After a bag's mouth has been sealed, two small V-belts carry it on, back to back, with the film between them. Each belt turns round a free pulley at the exit, which is the part wanted here.

- Belt: 6 mm wide at its back, 4 thick, 40 degree V. Its back must run 17 mm from the pulley's axis, and the film passes there. Nothing else may touch the film.
- Bearing: 10 x 22 x 6, centred on the belt's mid-plane. It sits on a fixed post that hangs from above. The post is 13 mm thick down to the bearing, and a circlip holds the bearing from below.
- The pulley must not drop off the bearing.
- Warm air from nearby heaters; about 125 rpm at most; belt pull is small.
- Two per machine, so 3,000 a year.

The film runs at 17 mm radius, so the rim stays at 16.2 mm and only the belt's back reaches it. The groove has the belt's 20 degree flanks and is 5.4 mm wide at the rim. Its floor lies at 12.4 mm, 0.6 below the belt, so the belt wedges on its sides and doesn't ride on the floor.

That leaves 1.4 mm of wall over the 22 mm bearing. It is enough for a small belt pull, and the reason not to cut deeper. The pulley is turned from 6061 aluminium, which is light and needs no paint.

The bearing is pressed in from below into a 21.99 mm bore, up to a lip. The lip rests on the outer ring, so the pulley can't drop. Its 18 mm opening clears the 13 mm post. The body runs from 4.5 mm below the belt's mid-plane to 8 mm above it.

The model, in CadQuery:

```python
"""Guide pulley."""

import cadquery as cq
from math import radians, tan

BEARINGS = {6201: (12, 32, 10, 18.4), 6001: (12, 28, 8, 17.1), 6900: (10, 22, 6, 13.8), 6804: (20, 32, 7, 23.8)}  # bore, outside, width, inner ring
TIGHT = {6201: 0.02, 6001: 0.02, 6900: 0.01}  # N7 and M7 seats of the outer rings
PULLEY_R = 17
GUIDE_BELT_W = 6
GUIDE_BELT_T = 4
GUIDE_BELT_V = 20


def turned(*outline):
    """Solid of revolution about z from (radius, z) corners."""
    return cq.Workplane("XZ").polyline(outline).close().revolve(360, (0, 0), (0, 1))


def seat_of(bearing):
    _, d, w, _ = BEARINGS[bearing]
    return (d - TIGHT[bearing]) / 2, w


def vee(belt_r, z, rim_r):
    """Corners of the groove for a guide belt whose back runs at belt_r, from below; the belt wedges clear of its floor."""
    floor = belt_r - GUIDE_BELT_T - 0.6
    top, bottom = (GUIDE_BELT_W / 2 - (belt_r - r) * tan(radians(GUIDE_BELT_V)) for r in (rim_r, floor))
    return [(rim_r, z - top), (floor, z - bottom), (floor, z + bottom), (rim_r, z + top)]


def wheel_on_bearing(bearing, *rim):
    """The bearing is pressed in from below, up to a lip, and is centred on z = 0."""
    (r, w), low, high = seat_of(bearing), rim[0][1], rim[-1][1]
    return turned((r, low + 0.3), (r + 0.3, low), *rim, (r - 2, high), (r - 2, w / 2), (r, w / 2))


r = PULLEY_R - 0.8

result = wheel_on_bearing(6900, (r - 0.4, -4.5), (r, -4.1), *vee(PULLEY_R, 0, r), (r, 7.5), (r - 0.5, 8))
```
